Each wheel of a rover runs in a cage of 25.4 mm square tubes. This part joins three of them on a cage's side, at one end; a mirrored neighbour starts at the cage's middle.

From the axle, y along the cage and z up:

- Top rail: centre at z 112.7, ending at y 50.8. Holes at y 6.35, then every 12.7 mm, four in all.
- Strut: falls at 48 degrees; the middle of its upper end is at (60.2, 108.5). Six holes, every 12.7 mm from that end.
- Lower rail: centre at z 27.7, ending at y 139.7. Six holes from y 69.85 to 133.35.
- All holes take 4 mm fasteners. A lid lies on the top rail, at z 125.4.
- Up to 400 N on the axle, shared by four of these parts.
- 48 a year, for all four corners of a cage.

All three tubes show their faces in one plane, so a flat sheet joins them. I cut it by laser from 2 mm 5052-H32. Its share of the load is 100 N; even on a single 4 mm rivet that presses the sheet with only 12.5 MPa.

The outline follows the tubes: along the top rail, down the strut's outer side and round the lower rail's end. The triangle under the strut is left open, as no tube lies there. The foot begins at y 62, just before the first hole in the lower rail. All sixteen tube holes are repeated at 4.2 mm, so the builder can choose where to fasten.

The sheet stops 0.2 mm short of the cage's middle, so two of them never butt. The top edge is level with the rail and lets the lid lie flat. Having no bends, one shape is turned over for the other hand, and serves every corner.

The model, in build123d:

```python
"""Cage gusset. Half of a cage's side: top rail, strut and the rail's end.
Drawn flat, from the axle: x is the brief's y and y its z; the middle of the sheet's thickness lies on z = 0."""

from math import cos, radians, sin, tan
from build123d import *

GRID = 12.7  # hole pitch of tubes and gussets
TUBE = 25.4
GUSSET = 2
HOLE = 4.2
CAGE_LENGTH = 279.4
TOP_RAIL_LENGTH = 101.6
RAIL_Z, TOP_RAIL_Z = 27.7, 112.7
LID_Z = TOP_RAIL_Z + TUBE / 2
STRUT_ANGLE = 48
GUSSET_TOE = 62  # where a side gusset's foot ends
SUB = Mode.SUBTRACT


def polar(r, angle, centre=(0, 0)):
    return (centre[0] + r * cos(radians(angle)), centre[1] + r * sin(radians(angle)))


def run(first, pitch, count):
    return [first + k * pitch for k in range(count)]


def centred(pitch, count):
    return run(-pitch * (count - 1) / 2, pitch, count)


def outline(points, radius=0):
    """A polygon, counter-clockwise whichever way it is given, with rounded corners."""
    points = [tuple(p) for p in points]
    if sum(a[0] * b[1] - a[1] * b[0] for a, b in zip(points, points[1:] + points[:1])) < 0:
        points.reverse()
    with BuildSketch() as sketch:
        Polygon(*points, align=None)
        if radius:
            fillet(sketch.vertices(), radius)
    return sketch.sketch


def circles(d, points):
    with Locations(*points):
        Circle(d / 2, mode=SUB)


RAIL_HOLES = centred(GRID, 22)
STRUT_HOLES = run(GRID, GRID, 6)
STRUT_TOP = polar(TUBE / 2, 90 - STRUT_ANGLE, (TOP_RAIL_LENGTH / 2, TOP_RAIL_Z - TUBE / 2))  # middle of the strut's square end, as (y, z)
GUSSET_TOP_HOLES = [(y, TOP_RAIL_Z) for y in run(GRID / 2, GRID, 4)]
GUSSET_STRUT_HOLES = [polar(s, -STRUT_ANGLE, STRUT_TOP) for s in STRUT_HOLES]
GUSSET_RAIL_HOLES = [(y, RAIL_Z) for y in RAIL_HOLES[-6:]]

lean, foot, sill = tan(radians(STRUT_ANGLE)), RAIL_Z - TUBE / 2, RAIL_Z + TUBE / 2
shoulder, under = polar(TUBE / 2, 90 - STRUT_ANGLE, STRUT_TOP), TOP_RAIL_Z - TUBE / 2
with BuildPart() as gusset:
    with BuildSketch():
        add(outline([(0.2, LID_Z), (shoulder[0] - (LID_Z - shoulder[1]) / lean, LID_Z), (CAGE_LENGTH / 2, shoulder[1] - (CAGE_LENGTH / 2 - shoulder[0]) * lean),
                     (CAGE_LENGTH / 2, foot), (GUSSET_TOE, foot), (GUSSET_TOE, sill), (TOP_RAIL_LENGTH / 2 + (under - sill) / lean, sill), (TOP_RAIL_LENGTH / 2, under), (0.2, under)], 1.5))
        circles(HOLE, GUSSET_TOP_HOLES + GUSSET_STRUT_HOLES + GUSSET_RAIL_HOLES)
    extrude(amount=GUSSET / 2, both=True)

result = gusset.part
```
